- Two jobs: press a turntable bearing's split outer race upward, and carry the drive unit hanging below.
- Datum: the race's lower face, heights upward. The race is 160 mm outside, and the inner race begins at 144.9 mm.
- Housing around the race: 160 mm bore, lower face at -2, twelve M4 threads 11 deep on a 169 mm circle, the first at 15°.
- Drive plate below: top face at -33, six M5 screws on a 166 mm circle, the first at 30°.
- Turning parts inside sweep a 149.4 mm circle. The whole unit is lowered into a 180 mm bore.
- An M6 set screw on the central coupling, at -18 and 0°, must be put in and tightened after the drive is mounted.
- Loads: drive of about 6 kg, 110 N·m peak reaction. The race is held from below by this ring alone, so the ring also bears what turns on it: about 20 kg with the payload, and about 50 N·m of tilt at rest with the arm stretched out.
- Yearly need: 300.

One deep ring does both jobs. It fills the 33 mm between race and drive plate, so no separate standoffs are needed. It is turned from 6061-T6 tube, with pilot, outside and bore in one chucking.

The pilot is 159.96 mm in diameter and 2.2 mm high. It enters the housing by 2 mm and meets the race while the shoulder is still 0.2 mm short of the housing, so the screws' force goes into the race. The same screws hold up turntable and drive: at rest the most loaded one takes 4 × 50 / (12 × 0.169) + 26 × 9.81 / 12 = 120 N, little beside an M4's preload of some 4 kN. The 152 mm bore clears the turning parts by 1.3 mm, and the 179.5 mm outside slips into the column.

Long M4 screws pass right through from sunk heads. The M5 threads, 12 mm deep, lie midway between them. A radial 8 mm hole at 0° lets the M6 set screw and its key through to the coupling.

CAD program (FreeCAD, mm):

```python
"""Outer clamp ring. Twice as deep as the bearing is wide: its pilot presses the split race up against the housing's lip, and it carries the reducer plate.

Z = 0 is the ring's lower face, 33 below the race's; RING_TOP, RING_Z, HOUSING_Z and OUTER_CLAMP_Z are heights in the whole machine."""

import math
import FreeCAD as App
import Part
from FreeCAD import Vector

LEAD = 0.4  # lead-in of bores, spigots and shaft ends
PITCH = {2.5: 0.45, 3: 0.5, 4: 0.7, 5: 0.8, 6: 1.0}
TAP_DRILL = {2.5: 2.05, 3: 2.5, 4: 3.3, 5: 4.2, 6: 5.0}
CLEAR = {2.5: 2.9, 3: 3.4, 4: 4.5, 5: 5.5, 6: 6.6}
HEAD_ROOM = {2.5: (5, 2.7), 4: (8, 4.5), 5: (10, 6), 6: (11, 6.5)}  # counterbore: diameter, depth


def polar(radius, angle):
    return radius * math.cos(math.radians(angle)), radius * math.sin(math.radians(angle))


def ring_of(count, radius, start=0):
    return [polar(radius, start + 360 * k / count) for k in range(count)]


SPIGOT_D = 179.5
RING_D = 160
RING_W = 15
RING_TOP = 289
RING_Z = RING_TOP - RING_W
OUTER_LAND = 152
HOUSING_Z = 272
OUTER_CLAMP_Z, OUTER_CLAMP_SCREWS, ACCESS_D = 241, ring_of(12, 84.5, 15), 8
CLAMP_RELIEF = 0.2
PLATE_SCREWS = ring_of(6, 83, 30)
COUPLING_L = 28
COUPLING_SET_Z = 10


def drilled(body, points, d, depth):
    """Holes going up from the lower face."""
    return body.cut([Part.makeCylinder(d / 2, depth, Vector(x, y, 0)) for x, y in points])


def tapped(body, points, d, depth):
    """A blind thread; its core hole runs three pitches further."""
    body = drilled(body, points, d, depth)
    return drilled(body, points, TAP_DRILL[d], depth + 3 * PITCH[d])


def counterbored(body, points, d, depth):
    body = drilled(body, points, CLEAR[d], depth)
    return drilled(body, points, *HEAD_ROOM[d])


def spun(profile):
    """A body of revolution about Z from its (radius, z) corners."""
    corners = [Vector(r, 0, z) for r, z in profile]
    face = Part.Face(Part.makePolygon(corners + corners[:1]))
    return face.revolve(Vector(0, 0, 0), Vector(0, 0, 1), 360)


OUTER_CLAMP_H, OUTER_CLAMP_T, OUTER_PILOT_R = RING_Z - OUTER_CLAMP_Z, HOUSING_Z - CLAMP_RELIEF - OUTER_CLAMP_Z, RING_D / 2 - 0.02
OUTER_CLAMP_OUT = [(SPIGOT_D / 2 - LEAD, 0), (SPIGOT_D / 2, LEAD), (SPIGOT_D / 2, OUTER_CLAMP_T), (OUTER_PILOT_R, OUTER_CLAMP_T),
                   (OUTER_PILOT_R, OUTER_CLAMP_H - LEAD), (OUTER_PILOT_R - LEAD, OUTER_CLAMP_H)]
ACCESS_HOLE = Vector(OUTER_LAND / 2 - 2, 0, RING_Z - COUPLING_L + COUPLING_SET_Z - OUTER_CLAMP_Z)

ring = spun([*OUTER_CLAMP_OUT, (OUTER_LAND / 2, OUTER_CLAMP_H), (OUTER_LAND / 2, 0)])
ring = counterbored(ring, OUTER_CLAMP_SCREWS, 4, OUTER_CLAMP_T)
ring = tapped(ring, PLATE_SCREWS, 5, 12)
ring = ring.cut(Part.makeCylinder(ACCESS_D / 2, 20, ACCESS_HOLE, Vector(1, 0, 0)))  # the coupling's set screw is tightened through it, once the coupling has found its height

result = ring
Part.show(result)
```
